Design the nose cover of a wheeled robot's base: it hides deck, wiring and steering drives, and frames the two corner lights. 100 a year, and the tooling budget is small.

Origin on the floor at the robot's centre, y forward. The deck plate behind it ends at y 384 and x ±284, with corners of R144; its top is at 189.5. Four blocks, glued inside the cover's front wall at x ±50 and ±130, stand on it and take M4 screws from below. The side covers meet it in a plane at y 239, where they are 580 wide outside and 342 high in the middle. The steering drives are 62 across and reach 262 high at x ±220, y 280.

A scanner looks out below a height of 175, which must stay open. Each light is a curved strip, 191 by 23 mm seen square on, bent to a 150 radius about x ±140, y 240. It faces 46° outward from straight ahead, with its middle 237 high.

Expect knocks from totes. Indoors, 0 to 40 °C.

This is a large thin shell needed 100 times a year, so I thermoform it from 5 mm PC-ABS over one raised tool and rout the edges. The sheet thins to about 3 mm on average, as some 0.09 m² of it is drawn out to 0.15 m². An injection tool of this size could not be paid for, while PC-ABS takes knocks and paint well.

It is formed nose up. The front wall stands at y 390 up to 250 high, then leans back in a growing curve to the roof, so the sheet draws without a sharp top edge. Corners of R150 match the lights' curve, and leave 3 mm between the inside and the deck plate's edge. A crease runs from each light up to the roof.

The lower edge is routed at 175, clear of the scanner's view. The rear edge stands at y 240, 1 mm short of the side covers: the two routed edges can stray by 0.4 mm each, and at 40 °C the cover grows 0.2 mm towards them from its front blocks. A gap of 0.2 mm would be 0.8 mm too small for that. Each light gets an opening of 192 by 24 with round ends, half a millimetre more than the strip all round, so it can be fitted through the wall.

The part in build123d (millimetres):

```python
"""Front cowl. Here the robot's front is at -y, against the brief's y."""

import math
from functools import cache
from build123d import *

SIDES = {"left": 1, "right": -1}
X, Y, Z = Vector(1, 0, 0), Vector(0, 1, 0), Vector(0, 0, 1)
ADD, CUT, KEEP = Mode.ADD, Mode.SUBTRACT, Mode.INTERSECT
COUNTERBORE = {2: 4.5, 2.5: 5.5, 3: 6.5, 4: 8.5, 5: 10, 6: 11, 8: 15, 10: 18}


def outline(points):
    """A face through the corners (u, v), or (u, v, radius) where a corner is rounded."""
    with BuildSketch() as sketch:
        Polygon(*[p[:2] for p in points], align=None)
        for u, v, radius in (p for p in points if len(p) == 3 and p[2] > 0):
            fillet(sketch.vertices().sort_by_distance((u, v, 0))[0], radius)
    return sketch.sketch


def grown(points, gap):
    with BuildSketch() as sketch:
        add(outline(points))
        if gap:
            offset(amount=gap)
    return sketch.sketch


def both_sides(half):
    """The corners of an outline that is symmetric in u, from those with u > 0."""
    return [*half, *((-p[0], *p[1:]) for p in reversed(half))]


def oblong(u0, u1, v0, v1, radius=0):
    return [(u0, v0, radius), (u1, v0, radius), (u1, v1, radius), (u0, v1, radius)]


def prism(section, axis, start, end, mode=ADD, at=Location()):
    """Extrudes a section along "x" (drawn in y, z), "y" (in x, z) or "z" (in x, y)."""
    plane = {"x": Plane.YZ.offset(start), "y": Plane.XZ.offset(-start), "z": Plane.XY.offset(start)}[axis]
    face = at * (plane * (outline(section) if isinstance(section, list) else section))
    return extrude(face, end - start, dir=turned_by(at, {"x": X, "y": Y, "z": Z}[axis]), mode=mode)


def block(x0, x1, y0, y1, z0, z1, mode=ADD, radius=0):
    return prism(oblong(x0, x1, y0, y1, radius), "z", z0, z1, mode)


def spin(profile, mode=ADD, at=Location()):
    """Revolves the half section (radius, z) about the z axis of at."""
    return revolve(at * (Plane.XZ * outline(profile)), Axis.Z.located(at), mode=mode)


def rod(d, start, along, length, mode=ADD):
    with Locations(facing(start, along)):
        return Cylinder(d / 2, length, align=(Align.CENTER, Align.CENTER, Align.MIN), mode=mode)


def facing(point, way):
    return Location(Plane(Vector(point), z_dir=Vector(way)))


def moved_by(place, point):
    return (place * Pos(Vector(point))).position


def turned_by(place, way):
    return moved_by(place, way) - place.position


def faired(rows):
    """Rows at even steps, on curves that pass through the given ones and never overshoot them."""
    steps = [math.hypot(b[0] - a[0], max(abs(v - u) for u, v in zip(a[1:4], b[1:4]))) for a, b in zip(rows, rows[1:])]
    rates = [[(v - u) / h for u, v in zip(a, b)] for a, b, h in zip(rows, rows[1:], steps)]
    slopes = [rates[0], *([2 * p * q / (p + q) if p * q > 0 else 0 for p, q in zip(a, b)] for a, b in zip(rates, rates[1:])), rates[-1]]
    out, count = [], min(max(round(1.6 * sum(steps) / min(steps)), 8), 30)
    for i in range(count):
        s, k = i * sum(steps) / (count - 1), 0
        while k < len(steps) - 1 and s > steps[k]:
            s, k = s - steps[k], k + 1
        t, h = s / steps[k], steps[k]
        out.append([(1 + 2 * t) * (1 - t) ** 2 * a + t * (1 - t) ** 2 * h * p + t * t * (3 - 2 * t) * b + t * t * (t - 1) * h * q
                    for a, b, p, q in zip(rows[k], rows[k + 1], slopes[k], slopes[k + 1])])
    return out


def inset(rows, wall, signs, ends):
    """The rows of the room inside a wall. ends: 1 where an end is closed, -1 where it is open."""
    out = []
    for k, row in enumerate(rows):
        a, b = rows[max(k - 1, 0)], rows[min(k + 1, len(rows) - 1)]
        slopes = [-sign * (b[i] - a[i]) / (b[0] - a[0]) for i, sign in enumerate(signs, 1)]
        mean = sum(slopes) / len(slopes)
        shift = ends[0] if k == 0 else -ends[1] if k == len(rows) - 1 else mean / math.hypot(1, mean)
        sizes = [row[i] + sign * wall * (math.hypot(1, m) - m * shift) for (i, sign), m in zip(enumerate(signs, 1), slopes)]
        out.append((row[0] + wall * shift, *sizes, *row[len(signs) + 1:]))
    return out


def handed(place, side):
    """The place on that side of the robot, from the one on its left."""
    if SIDES[side] > 0:
        return place
    p, x, z = place.position, turned_by(place, X), turned_by(place, Z)
    return Location(Plane((-p.X, p.Y, p.Z), x_dir=(x.X, -x.Y, -x.Z), z_dir=(-z.X, z.Y, z.Z)))


BASE_W, BASE_L, BASE_CORNER = 580, 780, 150
SHELL_Z, BELT_Z, EAVE_Z, DECK_Z = 175, 250, 328, 346
BASE_ROWS = [(BELT_Z, BASE_L / 2, BASE_CORNER), (262, 387, 150), (278, 376, 150), (300, 348, 146), (EAVE_Z, 290, 132)]  # z, half length, corner
BASE_CROWN, BASE_BLEND = (356, 252, 196, 62), 0.16  # z, half width, half length, corner; the share of the bevel that each of its two blends takes
TROUGH_R = 2000  # the deck is dished between its two shoulders
TROUGH_Z = DECK_Z - 2 + TROUGH_R
NOSE_SCOOP = [(-400, 226), (-374, 283, 70), (-285, 327, 300), (-160, 367), (-160, 400), (-420, 400), (-420, 226)]  # y, z: it leaves a crease from each headlamp up to the deck
COLUMN_W = 260
COLUMN_FRONT = 5


def plan(z, half_w, half_l, corner):
    return Plane.XY.offset(z) * outline(oblong(-half_w, half_w, -half_l, half_l, corner))


@cache
def base_body(wall=0):
    def toward(a, b, share):
        return [p + share * (q - p) for p, q in zip(a, b)]

    def blend(a, corner, b):
        return [toward(toward(a, corner, t), toward(corner, b, t), t) for t in (0.25, 0.5, 0.75, 1)]

    *nose, eave = [(z, BASE_W / 2, length, corner) for z, length, corner in faired(BASE_ROWS)]
    brow = toward(BASE_CROWN, eave, BASE_BLEND)
    outer = [*nose, *blend(nose[-1], eave, toward(eave, BASE_CROWN, BASE_BLEND)), brow, *blend(brow, BASE_CROWN, [BASE_CROWN[0], *toward(BASE_CROWN, eave, -BASE_BLEND)[1:]])]
    root = math.sqrt(2)  # a corner is set in by its reach along the diagonal
    rows = [(z, w, length, ((w + length) / root - reach) / (root - 1))
            for z, w, length, reach in inset([(z, w, length, (w + length) / root - r * (root - 1)) for z, w, length, r in outer], wall, (-1, -1, -1), (0, 1))]
    with BuildPart() as body:
        for band in (rows[:-9], rows[-10:-5], rows[-6:-4], rows[-5:]):
            loft([plan(*row) for row in band], ruled=len(band) == 2)
        extrude(plan(*rows[0]), BELT_Z - SHELL_Z + wall, dir=-Z)
        rod(2 * (TROUGH_R + wall), (0, -BASE_L / 2, TROUGH_Z), Y, BASE_L, CUT)
        prism(grown(NOSE_SCOOP, wall), "x", -BASE_W, BASE_W, CUT)
    return body.part


SEAM = 1  # to the side covers: two routed edges stray by 0.4 each, and warmth takes 0.2
BOSS_WALLS = 3.5
HALF_TURN = Rot(0, 0, 180)


def bosses(s, walls=BOSS_WALLS):
    r, high = (COUNTERBORE[s.size] + walls) / 2, s.grip + s.sunk
    return [spin([(0, 0), (r, 0), (r + s.draft * high, high), (0, high)], Mode.PRIVATE, facing(Vector(p) + s.along * s.grip, -s.along)) for p in s.seats]


def creases(body, least=15):
    """The edges at which two faces meet at more than this angle."""
    def sharp(edge):
        normals = [face.normal_at(edge @ 0.5) for face in body.faces() if any(edge.is_same(side) for side in face.edges())]
        return len(normals) == 2 and normals[0].get_angle(normals[1]) > least

    return body.edges().filter_by(sharp)


def hollowed(body, wall, *screw_sets, more=(), rounded=None, roots=False):
    """Adds a body less its room. Bosses stand from its wall to the faces that carry it. rounded: picks the room's corners that get half a wall of radius. roots: so do the bosses' roots."""
    room, posts = body(wall), [boss for s in screw_sets for boss in bosses(s)]
    if rounded:
        room = room.fillet(wall / 2, creases(room).filter_by(rounded))
    left = room.cut(*posts, *more) if posts else room
    if roots:
        left = left.fillet(wall / 2, new_edges(room, *posts, combined=left))
    add(body())
    add(left, mode=CUT)


BASE_WALL = 3
COWL_Y = BASE_L / 2 - BASE_CORNER - 1
ROUTED_R = 3.5
LAMP_Z = 237
LAMP_H = 30
LAMP_HALF = 99
CORNER_ANGLE = 46
CORNER = Pos(BASE_W / 2 - BASE_CORNER, BASE_CORNER - BASE_L / 2, LAMP_Z) * Rot(0, 0, CORNER_ANGLE)  # -y points out through the lamp
CORNERS = [turn * place for turn in (Location(), HALF_TURN) for place in (CORNER, handed(CORNER, "right") * Rot(0, 180, 0))]
CONTROL_FRONT, CONTROL_REAR = 114, 242
COLUMN_NOTCH = both_sides([(COLUMN_W / 2 + 0.5, COLUMN_FRONT - 0.5, ROUTED_R), (COLUMN_W / 2 + 0.5, CONTROL_FRONT - 12), (COLUMN_W / 2 + 2.5, CONTROL_FRONT - 2, 10),
                           (COLUMN_W / 2 + 2.5, CONTROL_REAR + 0.5, ROUTED_R)])


def stadium(u0, u1, high, v=0):
    return oblong(u0, u1, v - high / 2, v + high / 2, high / 2 - 0.1)


def base_shell(*zone):
    hollowed(base_body, BASE_WALL)
    block(*zone, 0, 400, KEEP)
    prism(COLUMN_NOTCH, "z", 200, 400, CUT)


LAMP_OPENING = stadium(3 - LAMP_HALF, LAMP_HALF - 3, LAMP_H - 6)
turn = Location()
y0 = -400
y1 = -COWL_Y - SEAM

with BuildPart() as shell:
    base_shell(-300, 300, y0, y1)
    for place in CORNERS[:2]:
        prism(LAMP_OPENING, "y", -200, -50, CUT, turn * place)

result = shell.part
```
